A small carriage in a disk drive runs along two ground rods. The same support holds the rods at each end, so 6,000 are needed a year.

Datum: the mounting plate's top, below the guide rod's axis.

- Guide rod 10 mm, axis 12 mm up. Steady rod 6 mm, same height, 20 mm to the left. Rods must slide in from the end and then be locked.
- The plate offers two M4 screws from below, 11 mm left and right of the datum.
- The carriage's table passes 25.5 mm above the plate.
- A rubber stop, 17 mm in diameter, sits round the guide rod on the inner face. At the rear, an 8 mm magnet also sits there, 11.5 mm right and 20 mm up.
- A runaway carriage of about 0.2 kg at 0.84 m/s strikes the stop with an estimated 140 N.

What matters is that both rod holes lie alike in both supports. I saw blocks from 6061-T6 flat bar, 10 x 25 mm, and drill and ream the rod holes square through the 10 mm. No casting tool is needed.

Each block is 44 mm long. It reaches 8 mm past the steady rod's axis on the left and 16 mm past the guide rod's on the right, where the magnet needs a face. The 25 mm height gives the magnet its backing and leaves 0.5 mm under the table.

M3 set screws from above lock the rods. There is 8 mm of metal over the guide rod and 10 mm over the steady rod, so a screw 8 mm long does not stand above the top.

The two M4 foot holes are tapped between and beside the rods, 4 mm clear of each bore. A 140 N blow at 12 mm height tips the block with 1.7 N m; at 5 mm from the screws to the edge, each screw pulls about 170 N.

The part in CadQuery (millimetres):

```python
"""Rod support."""

import cadquery as cq


SUBPLATE_Z = (160, 165)
SUPPORT_X, SUPPORT_T, SUPPORT_H, SUPPORT_SCREWS = (-28, 16), 10, 25, (-11, 11)
ROD_Z = 177
RODS = [(0, 10), (-20, 6)]

rod_z = ROD_Z - SUBPLATE_Z[1]
support = cq.Workplane("XY", origin=(SUPPORT_X[0], 0, 0)).box(
    SUPPORT_X[1] - SUPPORT_X[0], SUPPORT_T, SUPPORT_H, centered=(False, True, False)
)
for x, d in RODS:
    support = support.faces("<Y").workplane(origin=(x, 0, rod_z)).hole(d)

support = (
    support.faces(">Z")
    .workplane(origin=(0, 0, 0))
    .pushPoints([(x, 0) for x, d in RODS])
    .hole(3, SUPPORT_H - rod_z)
    .faces(">Z")
    .workplane(origin=(0, 0, 0))
    .pushPoints([(x, 0) for x in SUPPORT_SCREWS])
    .hole(4)
)

result = support
```
